- Ends the travel of a carriage on a profile rail, if its switch and drive fail.
- Datum: the rail's end, its centreline, and the flat seat on which it is screwed.
- The carriage's bearing block is 44 high, centred on the rail, and fills the room from 4.6 to 30 off the seat. It must stop level with the rail's end, against a 4 mm rubber pad on this part.
- The seat is 3 mm of cast resin with 6 mm holes, on an 8 mm steel wall. M5 threads in the wall behind these holes: 14 beyond the rail's end, at 4 below and 14 above the centreline. The wall ends 24 beyond the rail's end.
- A gear rack passes 24 above the centreline. Other parts of the carriage pass 32 off the seat.
- Push: up to 2,000 N.
- Two per robot, 400 a year, indoors.

A plain block does this job: 20 x 44 mm, laser-cut from 15 mm S355 and blackened. Nothing needs milling, as the cut edge only carries a glued pad.

It is as high as the bearing block, so the pad meets the block's full height, and it stays 2 mm under the rack. At 15 mm thick it overlaps the block by 10.4 mm and is well clear of the passing carriage.

Two 5.5 mm holes take M5 screws. They are drilled, as they are too narrow to laser-cut cleanly through 15 mm. If one stop takes the whole 2,000 N, the lower screw bears most of it, as the push acts on the centreline: 2,000 x 14 / 18, or about 1,560 N of shear on a 14.2 mm² stress area, which is 110 MPa. The push acts about 10 mm off the seat and tries to tip the block. Over the 10 mm from screw to edge this adds about 1,000 N of pull per screw, which an M5 takes.

CAD program (CadQuery, mm):

```python
"""End stop. The origin lies on the seat and the rail's centreline, 14 beyond the rail's end; x runs along the rail, y up and z off the seat."""

import cadquery as cq

CLEAR = {3: 3.4, 4: 4.5, 5: 5.5, 6: 6.6, 8: 9, 10: 11}  # clearance holes, ISO 273
END_STOP = (20, 44, 15)
END_STOP_SCREWS = (-4, 14)

result = (
    cq.Workplane("XY")
    .rect(*END_STOP[:2])
    .pushPoints([(0, v) for v in END_STOP_SCREWS])
    .circle(CLEAR[5] / 2)
    .extrude(END_STOP[2])
)
```
